The hose of a suction pool cleaner plugs onto this piece, which turns with it and steers the cleaner. Heights run from the fixed seal washer, toward the hose.
- Seal washer: PTFE, 30 × 23 mm, face at 0. Suction of 0.3 bar should close the joint.
- Socket round the tail: 27.6 mm bore, 0 to 6.6 mm.
- Drive ring: two opposite lugs, pointed, 3.7 mm wide, reaching in to 13.8 mm radius, from 6.8 to 15.8 mm. They must engage at any angle.
- Bearing sleeve: bore 30.8 mm at 16 mm, widening to 31.3 mm at 38.5 mm.
- Thrust washer: PTFE, 46 × 35 × 1 mm, underside at 42.9 mm, held by a fixed nut that ends at 48.5 mm with a 35.4 mm bore.
- Hose: push-on cuff for 32 mm.

The hose pulls with 150 N, and the drive gives up to 0.45 N·m. A 15 mm ball must pass. 30,000 a year, in chlorinated water.

The piece slides on plastic and PTFE in pool water, so polypropylene suits it: cheap, slippery and little affected by chlorine at pool strength. It is injection moulded and parted at the shoulder, which keeps seams off the bearing and the hose taper.

The tail is 26.8 mm outside with a 23 mm bore. Suction draws it onto the seal washer with 0.03 × π × 13.4² = 17 N, so no spring is needed.

Twelve pointed splines, 3.4 mm wide, let the drive's lugs slide in at any angle. The journal above them has 0.2 mm of radial play.

A 46 mm shoulder, 3 mm thick, takes the pull under the thrust washer, with a 0.4 mm gap in normal running. At 150 N on a 3.9 mm lever it bends at 4 MPa.

The hose end is 32 mm at the tip, on a slight taper. Six short ribs stop the cuff about 3 mm from the nut, so it doesn't rub as it turns.

The part in build123d (millimetres):

```python
"""Hose spigot. z runs toward the hose, and the seal washer's face lies at z = 35: take 35 off for the brief's heights."""

import math
from build123d import *

WALL = 2.5
LEAST_DRAFT = 0.6
PLAY = 0.2  # between moulded pieces
RIB_T = 1.3
THROAT_GROOVE = (51, 54)
NOZZLE_END = 41.6
SPLINES = 12
SPLINE_W = 3.4
POINT_L = 2.6
SPIGOT_D, SPIGOT_BORE, SPIGOT_END = 32, 26.4, 123  # takes the push-on cuff of a 32 mm sectional pool hose
TAIL_START, TAIL_R, TAIL_BORE, JOURNAL_R, SHOULDER_X, SHOULDER_R, SHOULDER_T = 35, 13.4, 11.5, 15.2, 74.5, 23, 3
NUT_RIBS = 6
STOP_RIB_R, STOP_RIB_END = 17.3, 88


def tan(angle):
    return math.tan(math.radians(angle))


def lean(height, angle=LEAST_DRAFT):
    """How far a drafted wall leans over its height."""
    return abs(height) * tan(angle)


def turned(points):
    """The solid of revolution about z of a (radius, z) outline."""
    with BuildPart() as part:
        with BuildSketch(Plane.XZ):
            Polygon(*points, align=None)
        revolve(axis=Axis.Z)
    return part.part


def post(d, z0, z1, angle=LEAST_DRAFT):
    """A round post, d across at z0, that widens toward z1."""
    return turned([(0, z0), (d / 2, z0), (d / 2 + lean(z1 - z0, angle), z1), (0, z1)])


def journal_radius(x):
    return JOURNAL_R + lean(x - THROAT_GROOVE[0])


top, tip, step, point = SHOULDER_X + SHOULDER_T, SPIGOT_D / 2, THROAT_GROOVE[0] + PLAY, NOZZLE_END + 3 * PLAY
root, tail, bore = tip + lean(SPIGOT_END - top), TAIL_R + lean(step - TAIL_START), lambda x: SPIGOT_BORE / 2 + (x - top) * tan(LEAST_DRAFT)
with BuildPart() as stop:
    with BuildSketch(Plane.XZ):
        Polygon((tip - 1, top), (STOP_RIB_R, top), (STOP_RIB_R - 0.1, STOP_RIB_END - 2), (tip, STOP_RIB_END), (tip - 1, STOP_RIB_END), align=None)
    extrude(amount=RIB_T / 2, both=True)
with BuildPart() as spline:
    with BuildSketch(Plane.YZ.offset(TAIL_R - 1)):
        flank = [(SPLINE_W / 2 - lean(step - point), point + POINT_L), (SPLINE_W / 2, step)]
        Polygon((0, point), *flank, *[(-y, z) for y, z in reversed(flank)], align=None)
    extrude(amount=2 * WALL, dir=(1, 0, 0))
    add(post(2 * (JOURNAL_R - lean(step - point) - 0.05), point, step), mode=Mode.INTERSECT)
with BuildPart() as spigot:
    add(turned([(TAIL_BORE, TAIL_START), (TAIL_R - 0.3, TAIL_START), (TAIL_R, TAIL_START + 0.5), (tail, step), (journal_radius(step), step), (journal_radius(SHOULDER_X), SHOULDER_X),
                (SHOULDER_R, SHOULDER_X), (SHOULDER_R, top), (root, top), (tip, SPIGOT_END - 1), (tip - 1, SPIGOT_END), (bore(SPIGOT_END), SPIGOT_END),
                (bore(step + 3), step + 3), (TAIL_BORE + lean(step - TAIL_START), step)]))
    with PolarLocations(0, NUT_RIBS):
        add(stop.part)
    with PolarLocations(0, SPLINES, 180 / SPLINES):
        add(spline.part)

result = spigot.part
```
